The rear leg of a tripod easel has three sections. This is the middle one: it turns on a knee bolt and holds the sliding foot section.

All distances run from the knee axis. Two bars, 27 mm high, lie against this section's sides, 27 mm apart, with an M5 bolt through all three. Folded, the section lies between them, and a block limits it at 372 mm. Unfolded by 180 degrees, its upper face rests on a stop plate, 25.5 to 39.5 mm from the axis.

The foot section is 14 mm wide and 16.5 high, and must slide inside that upper face. Folded, its nose is at 33 mm and its M5 clamp bolt at 74 mm. It slides out 235 mm and must stop at both ends. A steel band at 327 mm keeps it in, held by 2.2 mm screws 7 mm below the upper face.

The extended foot is 593 mm out and pushes toward the stop plate with 33 N. 4,000 a year.

At the knee, 33 N on 593 mm makes about 20 N m. A 27 mm square beech section fills the space between the bars and carries it with a good margin, even when hollowed.

A groove 14.5 mm wide and 17 deep takes the foot section with 0.5 mm of play, flush below the upper face. It starts 31 mm from the knee, so solid wood surrounds the bolt. Below it, 10 mm of floor remains for the clamp. A 5.5 mm slot, 240 mm long, runs through that floor, and its round ends stop the bolt at both ends of the travel.

The weakest section is at the slot's knee end. There the load gives 17.2 N m and about 10 MPa, a fraction of what straight-grained beech bears.

The section ends 358 mm from the knee, 14 mm short of the block, and its knee end is rounded about the bolt. It is sawn, routed from above, and drilled, with 1.6 mm pilots for the band's screws.

CAD program (OpenSCAD, mm):

```openscad
// Middle leg.

$fn = 96;

PILOT = 1.6;  // for 2.2 screws
PLAY = 0.5;
BOLT_HOLE = 5.3;  // for M5
BOLT_SLOT = 5.5;
LEG = 27;
LOWER_W = 14;
LOWER_X = 33;
SLIDE_BOLT = 74;
LEG_GROOVE = 17;
BAND_T = 1;
BAND_SCREW = 8;
BAND_BACK = 31;
MIDDLE_L = 358;
MIDDLE_TRAVEL = 235;
eps = 0.01;

// A round-ended slot of that overall length and width, sunk from its middle at.
module slot(at, size, depth) {
    translate(at - [0, 0, depth])
        linear_extrude(height = depth + eps)
            hull()
                for (side = [-1, 1])
                    translate([side * (size[0] - size[1]) / 2, 0])
                        circle(d = size[1]);
}

// A hole across the whole leg.
module cross_hole(x, z, d) {
    translate([x, 0, z])
        rotate([90, 0, 0])
            cylinder(d = d, h = LEG + 2 * eps, center = true);
}

// The groove for a lower leg, the slot for its bolt and the pilot holes for the band.
module leg_channel(length, travel) {
    slot([LOWER_X - 2 + length, 0, LEG / 2], [2 * length, LOWER_W + PLAY], LEG_GROOVE);
    slot([SLIDE_BOLT + travel / 2, 0, LEG / 2], [travel + 5, BOLT_SLOT], LEG + eps);
    cross_hole(length - BAND_BACK, LEG / 2 + BAND_T - BAND_SCREW, PILOT);
}

// from the knee
difference() {
    rotate([90, 0, 0])
        linear_extrude(height = LEG, center = true) {
            circle(d = LEG);
            translate([0, -LEG / 2])
                square([MIDDLE_L, LEG]);
        }
    leg_channel(MIDDLE_L, MIDDLE_TRAVEL);
    cross_hole(0, 0, BOLT_HOLE);
}
```
